Where the end turns of two motor phases meet, a leaf must keep 460 V apart in a winding that runs hot and is varnished afterwards. Distances are from the core's end face and radii from the shaft. The end turns fill radii 61 to 71 mm, from 8 to 28 mm out; nearer the core the wires slope down to their slots. An insulating strip lies beneath them: its outer face is at radius 50 mm up to 3.15 mm out, climbs to 61 mm at 7.85 mm, and stays there. Through-bolts pass at 75.5 mm radius. With six in each motor, 12,000 are used a year.

The leaf has to be tough enough to push between tight coils, stand the heat and soak up varnish, which then holds it. Aramid paper 0.25 mm thick does all three. The peak voltage is 460 × 1.41 = 650 V, only 2.6 kV/mm through the sheet.

A flat shape in these numbers is cut on a steel-rule die. The lower edge follows the strip beneath, with a toe that reaches down to radius 50 mm beside the core, so no gap is left where the wires slope into their slots. The leaf runs from the core's face to 28 mm, the full depth of the end turns.

Outward it ends at 72.5 mm, 1.5 mm proud of the coils, so that wires of two phases cannot touch over its edge; 3 mm remain to the through-bolts. The free outer corner is rounded by 4 mm, which leaves no sharp tip to fold over.

The model, in build123d:

```python
"""Outer separator."""

from build123d import *

SLOT_TOP = (50, 2.5)
SLOT_BOTTOM = (65, 3.8)
LINER_T = 0.25
LINER_OUT = 3
COIL_NECK_L = 8
COIL_END_L = 28
COIL_TIERS = [(61, 71), (51.2, 61 - LINER_T)]  # radii of the outer and the inner end turns
SEPARATOR_R = 72.5  # the separators between the phases stand proud of the end turns


def outline(corners, plane=Plane.XY):
    """A sketch through corners (u, v) or (u, v, radius)."""
    with BuildSketch(plane) as sketch:
        Polygon(*[corner[:2] for corner in corners], align=None)
        for u, v, *radius in corners:
            if radius:
                fillet(sketch.vertices().sort_by_distance((u, v, 0))[0], radius[0])
    return sketch.sketch


def paper_faces(tier):
    """The phase paper's inner and outer face (place from the core, radius) where that tier's coils leave their slots: it passes under the outer ones and over the inner ones."""
    between = COIL_TIERS[1][1]
    if tier:
        inner, lean = [(0, SLOT_BOTTOM[0] + 0.05), (LINER_OUT, SLOT_BOTTOM[0] + 0.05), (COIL_NECK_L - 0.1, between)], 0.1
    else:
        inner, lean = [(0, SLOT_TOP[0] - LINER_T), (LINER_OUT + 0.3, SLOT_TOP[0] - LINER_T), (COIL_NECK_L, between)], -0.15
    return [*inner, (COIL_END_L, between)], [*[(x and x + lean, r + LINER_T) for x, r in inner], (COIL_END_L, between + LINER_T)]


OUTER_SEPARATOR = [*paper_faces(0)[1], (COIL_END_L, SEPARATOR_R, 4), (0, SEPARATOR_R)]
corners = OUTER_SEPARATOR

with BuildPart() as leaf:
    extrude(outline(corners), amount=LINER_T / 2, both=True)

result = leaf.part
```
